The control electronics of a crop-spraying drone sit on top of its hub and need a weatherproof cover.

- The hub's roof is flat. Midway between the threads its edge comes in to 160 mm from the axis. It has eight M3 threads at radius 162.5 mm, at 22.5° and every 45° on.
- A foam ring between radius 155 and 167 lies on the roof and overhangs its edge between the threads, where only the inner 5 mm is carried. Spacers set the cover 2 mm above the roof.
- Inside, a platform reaches radius 123 at 23 mm above the roof. Plugs and leads reach radius 105 at 63 mm, and radius 85 at 76 mm.
- Outside, a mast foot and latches begin 180 mm from the axis. The mast stands at the rear, and the antenna on it reaches in to 163 mm from the axis, about 170 mm above the roof.
- It lives in full sun, spray mist and rinse water, and must shed them.
- It is lifted off by a cord loop at the front edge.
- 200 a year; an injection mould is out of the question.

With 200 a year and no injection mould, the cover is vacuum-formed on one simple tool. ASA is chosen because it stands sunlight.

The shape is a half sphere of 154 mm outside radius. It clears the platform and the highest leads, has no flat top where water could stand, and releases from the tool. A half sphere has twice the area of its opening, so the sheet must start at about double the 1.55 mm wall.

A short, nearly upright skirt starts the sphere 6.5 mm above the rim's underside, and a 3 mm blend leads into the flat rim. The rim ends at radius 168: it covers the whole foam ring and stays 12 mm short of the mast foot and latches. It does reach 5 mm under the antenna, so the cover is lifted off its leads, drawn forward, and only then taken up past the antenna.

Eight 3.4 mm holes for the screws and two 2.5 mm holes for the cord are drilled in the rim after forming. All of them lie over the foam ring, outside the dry space.

The part in CadQuery (millimetres):

```python
"""Dome. Origin on the hub's axis, level with the rim's underside, 2 mm above the roof; z is up and the front is at -y."""

import math
import cadquery as cq

M3_CLEAR = 3.4
ARMS = 8
SECTOR = 360 / ARMS
ARM_ANGLES = [-90 + SECTOR / 2 + SECTOR * k for k in range(ARMS)]  # of the screws, anticlockwise from -67.5 degrees
DOME_R, DOME_RIM_R, DOME_T, DOME_SKIRT, DOME_BLEND = 154, 168, 1.55, 6.5, 3
DOME_SCREW_R = 162.5
LOOP_HOLES, LOOP_HOLE_D = [(-20, -161.5), (2, -163)], 2.5  # for the cord loop that lifts the dome


def polar(radius, angle):
    return radius * math.cos(math.radians(angle)), radius * math.sin(math.radians(angle))


DOME_SCREWS = [polar(DOME_SCREW_R, a) for a in ARM_ANGLES]


def dome_body(inset):
    """Solid within the dome's outer (0) or inner face, closed under the rim."""
    radius = DOME_R - inset
    x, z = polar(radius, 45)
    return (
        cq.Workplane("XZ")
        .moveTo(0, -DOME_T)
        .lineTo(DOME_RIM_R + inset, -DOME_T)
        .lineTo(DOME_RIM_R + inset, DOME_T - inset)
        .lineTo(radius + DOME_T / 4, DOME_T - inset)
        .lineTo(radius, DOME_SKIRT)
        .threePointArc((x, DOME_SKIRT + z), (0, DOME_SKIRT + radius))
        .close()
        .revolve(360, (0, 0), (0, 1))
        # the corner between the skirt and the rim
        .edges("%CIRCLE")
        .edges(cq.selectors.RadiusNthSelector(1))
        .fillet(DOME_BLEND + inset)
    )


dome = dome_body(0).cut(dome_body(DOME_T))

screw_holes = cq.Workplane("XY").pushPoints(DOME_SCREWS).circle(M3_CLEAR / 2).extrude(DOME_SKIRT)
loop_holes = cq.Workplane("XY").pushPoints(LOOP_HOLES).circle(LOOP_HOLE_D / 2).extrude(DOME_SKIRT)

result = dome.cut(screw_holes).cut(loop_holes)
```
